- Presses a rubber diaphragm on its seat in a spray nozzle, so that the nozzle stops dripping when the pump stops.
- Datum: the diaphragm's dry face, z = 0, valve shut.
- The diaphragm is 1 mm thick. It is clamped outside a 16 mm opening and closes an 8 mm seat.
- Above it lies a round chamber, 16 mm wide at z = 0 and 15.4 mm near its end at z 10.
- A coil spring, 8 mm outside and 6.6 mm inside, fills z 2 to 10 and pushes with 8 N.
- The diaphragm may lift by 1.5 mm and no more.
- Liquid at 3 bar lifts it at every start.
- Dry side, but spray chemicals may seep in.
- 8,000 a year.

The plunger has three tasks: to spread the spring's force over the diaphragm, to keep the spring straight and to limit the lift. One acetal moulding does all three. Acetal slides well and hardly swells in water.

The disc meets the diaphragm with a face 10 mm across, which covers seat and spring. From z 1 up it widens to a rim of 14.5 mm, which touches no rubber and still clears the chamber by 0.45 mm at its narrow end. The rim lets the face stray by 0.7 mm at most, and the face overlaps the seat by 1 mm all round; without the rim, only the loose spring would keep it there. Its 2 mm thickness gives the spring its fitted length.

A face as wide as the rim would back more of the opening, but it would be too wide for the lift. It would leave a free ring of rubber only 0.75 mm wide, which a lift of 1.5 mm would stretch to 1.68 mm, over twice its width: the rubber would hold the valve short of its full lift, and tear in time. Round the 10 mm face the ring is 3 mm wide and stretches to 3.35 mm, or by 12%, and the face's edge is rounded to 0.5 mm so that it doesn't cut.

A 6 mm stem stands inside the 6.6 mm coil. It ends at z 8.5, 1.5 mm short of the chamber's end, and so becomes the stop. The opening's edge carries about half the load on the free ring, so the liquid lifts the plunger as if on a circle of 13 mm, or 133 mm². While the valve is shut, the seat takes 50 mm² of that away, and the spring gives way at 8 / 83 = 0.1 MPa, or 1 bar. At 3 bar the liquid pushes with 0.3 × 133 = 40 N, of which the spring takes about 10 N. The rubber, with a modulus of some 6 MPa, a section of 31 mm² round the face and a slope of 0.45, pulls back with 0.12 × 6 × 31 × 0.45 = 10 N, so the lift is full. At most 30 N press on 17 mm² of stem end, or 2 MPa.

The stem is hollow, with a wall of 1.25 to 1.55 mm, so that it cools evenly and leaves no sink mark on the face toward the diaphragm.

The part in OpenSCAD (millimetres):

```openscad
// Valve plunger. Backs the diaphragm and guides the spring. Its stem meets the chamber's end at full lift.

$fn = 96;

PLUNGER_D = 14.5;
PLUNGER_T = 2;
PLUNGER_STEM_D = 6;
VALVE_LIFT = 1.5;
PLUNGER_FACE_D = 10;  // the face leaves the diaphragm a free ring to stretch; the rim above only centres it
PLUNGER_EDGE = 0.5;
PLUNGER_RIM_Z = 1;
SPRING_FITTED = 8;
KNOB_ROOM = PLUNGER_T + SPRING_FITTED;

r = PLUNGER_D / 2;
face = PLUNGER_FACE_D / 2;
stem = PLUNGER_STEM_D / 2;
top = KNOB_ROOM - VALVE_LIFT;

// toward the diaphragm: an arc tangent to the face and to its leaning side
lean = atan(0.05 / PLUNGER_RIM_Z);
edge_x = face - PLUNGER_EDGE / tan(45 + lean / 2);
edge_steps = 24;
edge = [for (i = [0 : edge_steps])
    let (a = -90 + (90 - lean) * i / edge_steps)
    [edge_x + PLUNGER_EDGE * cos(a), PLUNGER_EDGE + PLUNGER_EDGE * sin(a)]];

rotate_extrude()
    polygon(concat(
        [[0, 0]],
        edge,
        [
            [face + 0.05, PLUNGER_RIM_Z],
            [r, PLUNGER_RIM_Z],
            [r - 0.1, PLUNGER_T],
            [stem, PLUNGER_T],
            [stem - 0.15, top],
            [stem - 1.4, top],
            [stem - 1.55, PLUNGER_T],
            [0, PLUNGER_T]
        ]
    ));
```
